- Job: hold 24 microtubes upright on a robot's flat heating and cooling plate, and bring them to its temperature, 4 to 95 °C.
- Datum: centre of the plate contact, Z up.
- Nest round the foot: 128.3 × 86.1 mm at its smallest. Outline 127.76 × 85.48 mm ±0.25, corners R1.6 to 4.8.
- Tubes, 1.5 mL conical or 2.0 mL round, in any position: 10.8 mm under a 13 mm rim, tapering 0.5° a side, 37.8 to 39.4 mm long below it. Holes 11.0 to 11.6 mm, at least 17 mm apart. Screw-cap tubes stand on their tips.
- Users add water round the tubes, ideally 1 mL.
- Top no higher than 47 mm; mass 0.7 kg at most.
- 100 W must warm it from 22 to 65 °C within 6 minutes.
- Cap push: 70 N downwards.
- Wetted by condensate and ethanol; brushed clean.
- 1,500 a year.

Quick warm-up and low mass both call for little metal, so only a 3.5 mm flange fills the nest. Above it a 104 × 69.5 mm body carries four rows of six wells at 17.25 mm. The result is 583 g, and 583 × 0.9 × 43 / 100 W gives about 4 minutes of warm-up.

It is milled from 6061-T6 plate and clear anodised. One solid piece conducts well and can't leak at a joint.

The 11.6 mm bores are straight, because a cone for one tube would stop the other. At 39.5 mm deep they let every snap-cap tube hang by its rim. The flat floor leaves room for water, though only 0.9 mL round the longest 2.0 mL tube. Its R1 corner admits a brush, and the 0.5 mm drill point centres a screw-cap tube's tip.

The underside is one flat face, since any air gap there slows the heat. It also backs the 2.5 mm well floors against the plate.

CAD program (build123d, mm):

```python
"""Block."""

from math import radians, tan
from build123d import *

FLANGE_L, FLANGE_W = 127.76, 85.48
FLANGE_T = 3.5
FLANGE_R = 3
BODY_L, BODY_W = 104, 69.5
BODY_R = 3
HEIGHT = 42
ROOT_R = 0.5  # blend between wall and flange
EDGE = 0.5  # chamfer on the outside edges
COLUMNS, ROWS, PITCH = 6, 4, 17.25
WELL_D = 11.6
LEAD_IN = 0.5
WELL_DEPTH = 39.5  # every snap-cap tube (37.8 to 39.4 under the rim) hangs plumb by its rim, in the bath
FLOOR_R = 1  # a round corner that a brush reaches
SEAT_DEPTH, SEAT_ANGLE = 0.5, 140  # the drill's point centres a screw-cap tube, which stands in it
SEAT_R = SEAT_DEPTH * tan(radians(SEAT_ANGLE / 2))
WELLS = GridLocations(PITCH, PITCH, COLUMNS, ROWS).local_locations


def make_well():
    """The room of one well, with its mouth at the origin."""
    with BuildPart() as well:
        with BuildSketch(Plane.XZ) as section:
            Polygon((0, 0), (0, -WELL_DEPTH - SEAT_DEPTH), (SEAT_R, -WELL_DEPTH), (WELL_D / 2, -WELL_DEPTH),
                    (WELL_D / 2, -LEAD_IN), (WELL_D / 2 + LEAD_IN, 0), align=None)
            fillet(section.vertices().group_by(Axis.Y)[1].sort_by(Axis.X)[-1], FLOOR_R)
        revolve(axis=Axis.Z)
    return well.part


well = make_well()
with BuildPart() as block:
    # Flange; its underside is one flat contact face
    with BuildSketch():
        RectangleRounded(FLANGE_L, FLANGE_W, FLANGE_R)
    extrude(amount=FLANGE_T)
    chamfer(block.edges().filter_by(Plane.XY), EDGE)
    # Body
    with BuildSketch(Plane.XY.offset(FLANGE_T)):
        RectangleRounded(BODY_L, BODY_W, BODY_R)
    extrude(amount=HEIGHT - FLANGE_T)
    ledge = block.faces().filter_by(Plane.XY).sort_by(Axis.Z)[1]
    fillet(ledge.inner_wires()[0].edges(), ROOT_R)
    chamfer(block.edges().group_by(Axis.Z)[-1], EDGE)
    # Wells
    with Locations((0, 0, HEIGHT)), Locations(*WELLS):
        add(well, mode=Mode.SUBTRACT)

result = block.part
```
